This piece joins the wheels' struts to the foot of one post of a portable cement mixer. Heights are from the post's foot, and "inward" is toward the drum.

- The post is a box tube, 40 mm deep (inward) and 50 mm wide, with outer corners of 4 mm radius. It is lowered in from above.
- Two M8 bolts cross the post's width, 5 mm inward of its axis, at heights of 20 and 80 mm. A 14 mm bush is welded on at each side, round the lower one.
- A 34 mm cross tube leaves the post's inward face at a height of 40 mm.
- A strut is welded on at each side. Its upright end is 54 mm wide, centred 5 mm inward of the post's axis, and spans heights from -15 to +36 mm.
- Each strut pushes with 1,000 N upward and 1,000 N toward the post.
- A motor case starts 200 mm above the post's foot.
- Outdoors, wet cement. 20,000 a year.

The post has to drop in from above with a cross tube already on its inward face, so the piece is a channel, open on that side. It is 2.5 mm mild steel, pierced, blanked and folded.

The inside is 50.8 mm across, which leaves 0.4 mm on each side of the post. The struts' push closes that gap onto the post. The folds have an inside radius of 2.5 mm, less than the post's 4 mm corners, so the post sits flat against the back.

The sides are 54.5 mm deep, to reach across the full 54 mm of each strut. The 4.5 mm of strut farthest from the drum lies over the fold's 5 mm outside radius, and the weld has to fill the gap there, which stays under 3 mm. The sides start 25 mm below the post's foot, which leaves 10 mm of wall under the strut for the weld, and end 17 mm above the upper bolt. Both bolts pass through 9 mm holes. The free upper corners are rounded to 16 mm.

The model, in CadQuery:

```python
"""Saddle. Heights here are from the ground, 385 mm below the post's foot; x runs inward from the post's axis."""

import cadquery as cq

POST_W = 50
POST_D = 40
LEG_BOLT_Z, LEG_BOLT_IN = (465, 405), 5
M8_HOLE = 9
CHANNEL_T, CHANNEL_PLAY = 2.5, 0.8
CHANNEL_Y = (POST_W + CHANNEL_PLAY) / 2 + CHANNEL_T
SADDLE_Z = (360, 482)
SADDLE_REACH = 32


def block(back, reach, side, bottom, top, bend):
    """A block from back to reach, with its two upright back edges rounded."""
    return (
        cq.Workplane("XY", origin=(back, 0, bottom))
        .box(reach - back, 2 * side, top - bottom, centered=(False, True, False))
        .edges("|Z and <X")
        .fillet(bend)
    )


def cross_holes(d, *places):
    """Cutters for through holes along y at (x, z)."""
    return cq.Workplane("XZ").pushPoints(places).circle(d / 2).extrude(100, both=True)


def channel(reach, bottom, top, corner):
    """A channel that takes the foot of a post, on two bolts."""
    back = -POST_D / 2
    outside = block(back - CHANNEL_T, reach, CHANNEL_Y, bottom, top, 2 * CHANNEL_T)
    inside = block(back, reach, CHANNEL_Y - CHANNEL_T, bottom, top, CHANNEL_T)
    return (
        outside.cut(inside)
        .edges("|Y and >X and >Z")
        .fillet(corner)
        .cut(cross_holes(M8_HOLE, *[(LEG_BOLT_IN, z) for z in LEG_BOLT_Z]))
    )


result = channel(SADDLE_REACH, *SADDLE_Z, 16)
```
